- Middle shaft of a two-stage belt drive that turns a robot's tool.
- Datum: z = 0 is the lower face of the lower bearing; z is up.
- Two 698 bearings (8 × 19 × 6), 4 mm apart with a spacer between their inner rings, up to z 16. Their inner rings must be clamped from the top, through a washer with a 4.2 mm hole.
- Output belt 246-3GT-15, centred on z −11.5, to a 60-tooth pulley 61.2 mm away.
- Input pulley, bore 12 mm, from z −31.5 to −20.5.
- Belt guide rings, bore 12 mm and 1 mm thick, start at z −20.5 and −3.5.
- The way below the bearings is Ø17.
- Peak: 2.4 N m and 279 N of pull in the output belt; allow double across the shaft for pretension. The input belt pulls almost the opposite way.
- 500 a year.

A 246 mm belt round 60 teeth at 61.2 mm leaves 18 teeth for this end. That pinion is only 16.4 mm over its tips, so I make shaft and pinion in one piece of C45, turned and then hobbed; a separate pinion would need its own fixing.

The shaft hangs below its bearings, and the Ø8 journal is the weak section. At the middle of the lower bearing the output belt alone gives 558 N × 14.5 mm = 8.1 N m, or 161 N/mm², which C45 bears; the input belt takes some of it off. A Ø11 shoulder seats the lower inner ring.

Seats of Ø12.04 at both ends of the teeth take guide rings and input pulley by press fit. They lie below the tooth roots, so the hob runs out freely. Over 11 mm of seat, 2.4 N m asks about 1 N/mm² of the joint, so no key is needed.

The journal ends 0.2 mm short of the bearing stack, so an M4 screw in its end clamps the rings and not the shaft.

CAD program (CadQuery, mm):

```python
"""Idler shaft. Here z = 0 is the lower end of the teeth, 19.5 below the lower bearing's lower face; z is up."""

import math
import cadquery as cq

ARM_H = 35
LEAD_IN = 0.5
PRESS = 0.04
PITCH = {3: 0.5, 4: 0.7, 8: 1.25}
GT_PITCH = 3
GT_DEPTH = 1.14
GT_FLOOR_R = 0.85
GT_FLANK = 20
GT_CORD = 0.38

IDLER_PULLEY_LOW = 6.5
PINION_TEETH, PINION_LOW, PINION_HIGH = 18, 18.5, 34.5  # low and high bound its teeth
PINION_H = PINION_HIGH - PINION_LOW
PINION_R = PINION_TEETH * GT_PITCH / math.tau - GT_CORD
PINION_ROOT_R = PINION_R - GT_DEPTH
GUIDE_T = 1
SMALL_GUIDE = (12, 18.5)
BEARING, BEARING_Z, SPACER_H, IDLER_SHOULDER = (8, 19, 6), 3, 4, 11  # 698: bore, outside, width

SMALL_SPIGOT = (SMALL_GUIDE[0] + PRESS) / 2
JOURNAL_Z = ARM_H + BEARING_Z - PINION_LOW
JOURNAL_TOP = JOURNAL_Z + 2 * BEARING[2] + SPACER_H - 0.2
IDLER_SEAT = PINION_LOW - IDLER_PULLEY_LOW  # takes the pinion's lower flange, and the idler pulley under it
END_SCREW, END_SCREW_DEPTH = 4, 9


def tooth_groove():
    """One 3GT groove with a round floor, on the +x side, open past the outside of the pinion."""
    lean = math.radians(GT_FLANK)
    foot_x = PINION_ROOT_R + GT_FLOOR_R * (1 - math.sin(lean))
    foot_y = GT_FLOOR_R * math.cos(lean)
    mouth_x = PINION_R + 1
    mouth_y = foot_y + (mouth_x - foot_x) * math.tan(lean)
    return (
        cq.Workplane("XY")
        .moveTo(mouth_x, -mouth_y)
        .lineTo(foot_x, -foot_y)
        .threePointArc((PINION_ROOT_R, 0), (foot_x, foot_y))
        .lineTo(mouth_x, mouth_y)
        .close()
        .extrude(PINION_H)
    )


# Lower seat, pinion blank, upper flange seat, shoulder and journal
shaft = (
    cq.Workplane("XY", origin=(0, 0, -IDLER_SEAT))
    .circle(SMALL_SPIGOT).extrude(IDLER_SEAT)
    .faces("<Z").edges().chamfer(LEAD_IN)
    .faces(">Z").workplane().circle(PINION_R).extrude(PINION_H)
    .faces(">Z").workplane().circle(SMALL_SPIGOT).extrude(GUIDE_T)
    .faces(">Z").edges().chamfer(0.2)
    .faces(">Z").workplane().circle(IDLER_SHOULDER / 2).extrude(JOURNAL_Z - PINION_H - GUIDE_T)
    .faces(">Z").workplane().circle(BEARING[0] / 2).extrude(JOURNAL_TOP - JOURNAL_Z)
    .faces(">Z").edges().chamfer(0.3)
)

# Teeth
groove = tooth_groove()
for k in range(PINION_TEETH):
    shaft = shaft.cut(groove.rotate((0, 0, 0), (0, 0, 1), k * 360 / PINION_TEETH))

# End screw: the tap drill runs on below the thread
result = (
    shaft
    .faces(">Z").workplane().hole(END_SCREW - PITCH[END_SCREW], END_SCREW_DEPTH + 3 * PITCH[END_SCREW])
    .faces(">Z").workplane().hole(END_SCREW, END_SCREW_DEPTH)
)
```
